Joins a folding rotor arm to a drone's frame. Datum: frame wall at x = 0, x along the open arm, z along the hinge axis.

- Frame: four M6 bolts at y = ±22, z = ±19; a 30 mm cable window in the middle.
- Hinge axis at x = 40, y = 18. Two 12 mm pins run in flanged bushes, 14 mm outside, 7 mm long including a 1 mm flange of 20 mm. The arm's ears are 59.8 mm across and lie between the bushes.
- The open arm stops at x = 55, on the side away from the hinge. It folds 115° toward +y and needs a second stop there; its flank lies 31.8 mm from its own axis.
- Latch: a 26 mm long cross pin in 10 mm bores at x = 45, y = −52. Its link, 9.3 mm wide, pulls 950 N and swings 50°.
- Lift puts 346 N m on the hinge.
- Outdoors, 120,000 a year.

The lift moment becomes a pair of forces on the two bushes, 67 mm apart: 346 N m / 0.067 m = 5.2 kN each. That calls for two stout lugs tied by a closed back, and a box with this many features suits die-casting in A380.

The lugs are 6.7 mm thick at the pins and leave 6.9 mm of metal beside the 14 mm bores. In tension that is 5.2 kN over 94 mm², about 55 MPa.

The gap between the lugs is milled to 62 mm. With a 1 mm bush flange on each side, the 59.8 mm ears keep 0.1 mm of play a side. Both seats are reamed in one line so the pins share an axis.

The lug ends are rounded about the pin, and the side is cut back so the arm can swing 115° and rest on the cut face. Two ears, just over 10 mm apart, carry the latch pin and leave the link free to swing. The 6 mm back holds the bolts and the cable window.

The model, in build123d:

```python
"""Hinge bracket."""

from math import cos, radians, sin, tan
from build123d import *

DRAFT, CORE_DRAFT = 1, 0.6
SHUT_OFF = 3  # lean of an edge along which a mould's halves shut on each other
CLEAR = {3: 3.4, 4: 4.5, 5: 5.5, 6: 6.6}  # ISO 273 medium
SIDES = (1, -1)
FOLD = 115
PIN_X, PIN_Y, STOP_X = 40, 18, 55
BRACKET_HALF, BRACKET_FLOOR, LUG_IN, LUG_OUT = 38, 6, 31, 37.9
GAP_BACK = -31
GAP_FOOT = 17.8
ROOT_SIDE = 31.8
FOLD_STOP = 23
BRACKET_SCREWS = [(y * 22, z * 19) for y in SIDES for z in SIDES]
WINDOW_D = 30
LINK_X = 45
LINK_Y = -52
CROSS_PIN_L = 26
LINK_SLOT = 10


def spot(place, x=0, y=0, z=0):
    return list((place * Pos(x, y, z)).position)


def way(place, x=0, y=0, z=0):
    return list((Vector(*spot(place, x, y, z)) - place.position).normalized())


def on_x(x):
    return Plane.YZ.offset(x).location


def on_z(z):
    return Pos(0, 0, z)


FLIP = Rot(X=180)


def outline(points, radius=0):
    area = sum(a[0] * b[1] - a[1] * b[0] for a, b in zip(points, points[1:] + points[:1]))
    with BuildSketch() as sketch:
        Polygon(*(points if area > 0 else points[::-1]), align=None)
        if radius:
            fillet(sketch.vertices(), radius)
    return sketch.sketch


def oblong(wide, high, radius=0, at=(0, 0)):
    return outline([(at[0] + x * wide / 2, at[1] + y * high / 2) for x, y in ((1, 1), (-1, 1), (-1, -1), (1, -1))], radius)


def disc(diameter, at=(0, 0)):
    with BuildSketch() as sketch:
        with Locations(at):
            Circle(diameter / 2)
    return sketch.sketch


def prism(sketch, place, height, draft=0, edge=0):
    """The sketch extruded from a place, narrowing by the draft; edge rounds its far end."""
    with BuildPart() as solid:
        extrude(sketch, abs(height), dir=(0, 0, 1), taper=draft)
        if edge:
            fillet(solid.edges().group_by(Axis.Z)[-1], edge)
        if height < 0:
            mirror(about=Plane.XY, mode=Mode.REPLACE)
    return place * solid.part


def pad(*sizes, **more):
    add(prism(*sizes, **more))


def pocket(*sizes, **more):
    add(prism(*sizes, **more), mode=Mode.SUBTRACT)


def turned(profile, place=Location()):
    """A profile of (radius, z) revolved about a place's Z."""
    with BuildPart() as solid:
        revolve(Plane.XZ * outline(profile), Axis.Z)
    return place * solid.part


def cut(*solids):
    for solid in solids:
        add(solid, mode=Mode.SUBTRACT)


def hole(place, d, depth, **more):
    """A drilled hole that starts at a place and runs down its Z."""
    return dict(at=spot(place), along=way(place, z=-1), d=d, depth=depth, **more)


def drill(holes):
    tools = []
    for h in holes:
        r, depth = h.get("ream", h["d"]) / 2, h["depth"]
        profile = [(r, depth), (0, depth + 0.6 * r), (0, 0)]
        profile += [(h["tap"] / 2, 0), (h["tap"] / 2, h["tap_depth"]), (r, h["tap_depth"])] if "tap" in h else [(r, 0)]
        tools.append(turned(profile, Plane(tuple(h["at"]), z_dir=tuple(h["along"])).location))
    add(tools, mode=Mode.SUBTRACT)


def bracket_form():
    return prism(oblong(2 * BRACKET_HALF, 2 * BRACKET_HALF, 7), on_x(STOP_X), -STOP_X, DRAFT)


def bracket_relief(reach):
    """Room for the root as it folds; reach is how far the cut runs out past the stop and the lugs."""
    along = Vector(cos(radians(FOLD)), sin(radians(FOLD)))
    stop = Vector(PIN_X, PIN_Y) + Vector(-along.Y, along.X) * (ROOT_SIDE - PIN_Y - 0.2)  # the folded root rests here
    near, far = (tuple(stop + along * way)[:2] for way in (FOLD_STOP, reach))
    flank = near[1] - (PIN_X - near[0]) * tan(radians(SHUT_OFF))
    with BuildSketch() as relief:
        add(outline([near, far, (STOP_X + 1, far[1]), (STOP_X + 1, -26), (STOP_X, -26), (PIN_X + flank - PIN_Y, PIN_Y), (PIN_X, PIN_Y), (PIN_X, flank)]))
        add(disc(2 * (flank - PIN_Y), (PIN_X, PIN_Y)), mode=Mode.SUBTRACT)
    return prism(relief.sketch, on_z(-reach), 2 * reach)


def bracket_casting():
    with BuildPart() as bracket:
        add(bracket_form())
        for z in SIDES:
            pad(oblong(25, 8, 1, (LINK_Y + 3.5, z * (LINK_SLOT / 2 + 4))), on_x(STOP_X), -26, DRAFT)  # ears of the latch link
        pocket(outline([(STOP_X - 27, -BRACKET_HALF - 2), (STOP_X - 27, LINK_Y - 10), (LINK_X - 4, LINK_Y - 10)]), on_z(-CROSS_PIN_L), 2 * CROSS_PIN_L)
        pocket(oblong(67, 2 * LUG_IN - 0.8, 3, (0.5, 0)), on_x(STOP_X), BRACKET_FLOOR - STOP_X, CORE_DRAFT)
        cut(bracket_relief(BRACKET_HALF))
    return bracket.part


def bracket_holes():
    back = on_x(0) * FLIP
    holes = [hole(back, WINDOW_D, BRACKET_FLOOR + 1)]
    holes += [hole(back * Pos(at), CLEAR[6], BRACKET_FLOOR + 3) for at in BRACKET_SCREWS]
    holes += [hole(Pos(PIN_X, PIN_Y, LUG_OUT), FLANGED_BUSH_OD - 0.5, 2 * LUG_OUT + 6, ream=FLANGED_BUSH_OD)]
    return holes + [hole(Pos(LINK_X, LINK_Y, CROSS_PIN_L / 2), 9.8, CROSS_PIN_L + 5, ream=10)]


FLANGED_BUSH_OD = 14  # housing bore

with BuildPart() as bracket:
    add(bracket_casting())
    pocket(oblong(80, 2 * LUG_IN, 4.76, (GAP_BACK + 40, 0)), on_x(STOP_X), GAP_FOOT - STOP_X)  # milled gap between the lugs
    drill(bracket_holes())

result = bracket.part
```
